Gunwales, slipways and stones scrape the underside of a 78 kg underwater vehicle near its stern. Design a replaceable guard for the painted hull there.

- The hull is a cylinder of 137.5 mm radius.
- Two blind M4 threads lie on one station, 20° to each side of the keel line. They take 6 mm of screw.
- Other screw heads begin 43 mm aft of that station.
- The guard should cover at least 35° to each side of the keel line.
- Flat ground must not touch the fastener heads.
- It may have to bear half of the vehicle's weight, about 385 N.
- Salt and fresh water, with rinsing between dives.
- Yearly need: 30.

A scuff guard only has to follow the hull and be cheap to replace, so I cut it from 2 mm 5052-H32 sheet and roll it to the hull's 137.5 mm radius. The hull backs it everywhere, so the 385 N passes straight through and the sheet needs no stiffness of its own. 5052 rolls easily and stands sea water; it is tumbled, anodised and painted.

The plate covers 38° to each side and is 56 mm long, so its aft edge stops 28 mm from the screws, short of the other heads. The two holes are 5 mm for M4, which leaves half a millimetre all round for scatter in the rolling. With button heads 2.2 mm high, the screws' place 20° up the side keeps them more than 5 mm above flat ground that touches the plate.

CAD program (build123d, mm):

```python
"""Belly plate."""

from functools import cache
from build123d import *

HULL_R = 137.5
SKID_L = 56
SKID_HALF = 38
SKID_T = 2
SKID_SCREW = 20
SKID_HOLE_D = 5


def radial(angle, y, r):
    """On a body that lies along y, with z pointing outward."""
    return Pos(0, y, 0) * Rot(0, angle, 0) * Pos(0, 0, r)


def outline(points, plane=Plane.XY):
    """A closed sketch. A third number reaches that point by an arc of that radius (clockwise if positive)."""
    with BuildSketch(plane) as s:
        with BuildLine():
            for a, b in zip(points, [*points[1:], points[0]]):
                RadiusArc(a[:2], b[:2], b[2]) if len(b) > 2 else Line(a[:2], b[:2])
        make_face()
    return s.sketch


def rod(d, start, end, places=(Pos(),), mode=Mode.ADD):
    """Cylinders along the z of each place."""
    with Locations(*[p * Pos(0, 0, (start + end) / 2) for p in places]):
        Cylinder(d / 2, abs(end - start), mode=mode)


def bore(d, start, end, places=(Pos(),)):
    rod(d, start, end, places, Mode.SUBTRACT)


def hull_sector(section, half, mode=Mode.ADD):
    """Revolves a section of (radius, station) points so far to each side of the keel line."""
    revolve(outline([(y, -r) for r, y in section], Plane.YZ.rotated((0, -half, 0))), Axis.Y, 2 * half, mode=mode)


SKID_SCREWS = [180 - SKID_SCREW, 180 + SKID_SCREW]


def rolled_plate(length, half, thick):
    """A plate that lies under the hull."""
    hull_sector([(HULL_R, -length / 2), (HULL_R, length / 2), (HULL_R + thick, length / 2), (HULL_R + thick, -length / 2)], half)


@cache
def make_belly_plate():
    with BuildPart() as p:
        rolled_plate(SKID_L, SKID_HALF, SKID_T)
        bore(SKID_HOLE_D, -1, SKID_T + 1, [radial(a, 0, HULL_R) for a in SKID_SCREWS])
    return p.part


result = make_belly_plate()
```
